At the rear of a cryogenic slide, a lead screw pushes and pulls with up to 90 N, and this part must hold its bearings on the end of the guide beam. With the screw's axis and the beam's end face as datum, the beam is 24 mm wide, lies 5.5 to 15.5 mm below the axis and has M2.5 threads 12 mm below it at ±5.5 mm; two flanged bearings, 9 mm across, enter an 8 mm long seat from both ends. An aluminium truss, with inner walls 40 mm apart, holds the part's height through M2.5 screws 16.5 mm behind the beam and 9.5 mm below the axis, and the motor's mount rests 7 mm below the axis on M3 screws 11 mm behind the beam, at ±15.5 mm. It works at 115 K; 25 a year.

Beam, truss and motor mount all meet here, so I mill one block from 6061: a low slab 20 mm long for the fixings, and an 8 mm thick boss for the bearings. The slab's top, 7 mm below the screw, is the motor mount's seat.

The seat is reamed to 9.02 mm, as aluminium closes on the steel ring when cold. Two M2 threads in front take the retainer for the bearing's flange.

Two long M2.5 screws pass through the slab into the beam. When the screw pushes rearwards, the block tips about its lower edge: 90 N × 15.5/3.5 = 400 N, or 200 N a screw, which an M2.5 holds.

The slab is 39.5 mm wide and stands 0.25 mm clear of each truss wall, with 0.5 mm chamfers to lead it in. The side threads are blind.

The part in FreeCAD (millimetres):

```python
"""Bearing cradle."""

import FreeCAD as App
import Part
from FreeCAD import Vector

UP = Vector(0, 0, 1)
NEAR = Vector(0, -1, 0)
FAR = Vector(0, 1, 0)
FRONT = Vector(-1, 0, 0)
LEAD_IN = 0.3
COLD_PLAY = 0.02  # an aluminium seat closes this much on its 9 mm steel bearing at 115 K
PITCH = {2: 0.4, 2.5: 0.45, 3: 0.5, 4: 0.7, 5: 0.8, 6: 1}  # ISO 261 coarse
CLEARANCE = {2: 2.2, 2.5: 2.7, 3: 3.4, 4: 4.5}  # ISO 273
SMALL_D = 9
HOUSING_T = 8
RETAINER_BOLT = 7.3
MOTOR_X = 32
TRUSS_INSIDE = 20
CRADLE_PLAY, CRADLE_LEAD_IN = 0.25, 0.5  # on each side, between the walls of the truss
CRADLE_SIDE = TRUSS_INSIDE - CRADLE_PLAY
MOUNT_T = 8
MOUNT_BOLT = (-13, 15.5)
GUIDE_REAR = 150
GUIDE_BOTTOM = -15.5
GUIDE_BOLT_Y = (-5.5, 5.5)
GUIDE_BOLT_Z = -12
RADIAL_MOTOR_X = GUIDE_REAR + MOTOR_X
BOSS_R = 6.5
CRADLE_L, CRADLE_TOP, CRADLE_HALF, CRADLE_BOLT = 20, -7, 10.5, (16.5, -9.5)


def clear(m, at, way, depth):
    return [Part.makeCylinder(CLEARANCE[m] / 2, depth, p, -way) for p in at]


def tapped(m, at, way, depth):
    return [Part.makeCylinder(m / 2, depth, p, -way) for p in at]


def blind(m, at, way, depth):
    """Threads of the given depth, with the tap drill two pitches deeper."""
    drills = [Part.makeCylinder((m - PITCH[m]) / 2, depth + 2 * PITCH[m], p, -way) for p in at]
    return tapped(m, at, way, depth) + drills


def reamed(d, at, way, depth):
    """Through bores with a lead-in at the mouth."""
    bores = [Part.makeCylinder(d / 2, depth, p, -way) for p in at]
    return bores + [Part.makeCone(d / 2 + LEAD_IN, d / 2, LEAD_IN, p, -way) for p in at]


def drill(shape, *groups):
    """Cuts holes into the shape."""
    for group in groups:
        for hole in group:
            shape = shape.cut(hole)
    return shape


def block(x, y, z):
    """A box between two values on each axis."""
    return Part.makeBox(x[1] - x[0], y[1] - y[0], z[1] - z[0], Vector(x[0], y[0], z[0]))


RETAINER_THREADS = blind(2, [Vector(0, side * RETAINER_BOLT, 0) for side in (-1, 1)], FRONT, 4.5)
MOUNT_X = RADIAL_MOTOR_X - MOUNT_T
CRADLE_HOLES = [
    reamed(SMALL_D + COLD_PLAY, [Vector(0, 0, 0)], FRONT, HOUSING_T),
    clear(2.5, [Vector(0, y, GUIDE_BOLT_Z) for y in GUIDE_BOLT_Y], FRONT, CRADLE_L),
    *[blind(2.5, [Vector(CRADLE_BOLT[0], way.y * CRADLE_SIDE, CRADLE_BOLT[1])], way, 5.5) for way in (NEAR, FAR)],
    tapped(3, [Vector(MOUNT_X + MOUNT_BOLT[0] - GUIDE_REAR, side * MOUNT_BOLT[1], CRADLE_TOP) for side in (-1, 1)],
           UP, CRADLE_TOP - GUIDE_BOTTOM),
    RETAINER_THREADS,
]

cradle = block((0, CRADLE_L), (-CRADLE_SIDE, CRADLE_SIDE), (GUIDE_BOTTOM, CRADLE_TOP))
top_sides = [e for e in cradle.Edges
             if abs(e.CenterOfMass.z - CRADLE_TOP) < 1e-6 and abs(abs(e.CenterOfMass.y) - CRADLE_SIDE) < 1e-6]
cradle = cradle.makeChamfer(CRADLE_LEAD_IN, top_sides)
cradle = cradle.fuse(block((0, HOUSING_T), (-CRADLE_HALF, CRADLE_HALF), (CRADLE_TOP, BOSS_R))).removeSplitter()
cradle = drill(cradle, *CRADLE_HOLES)

result = cradle
Part.show(result)
```
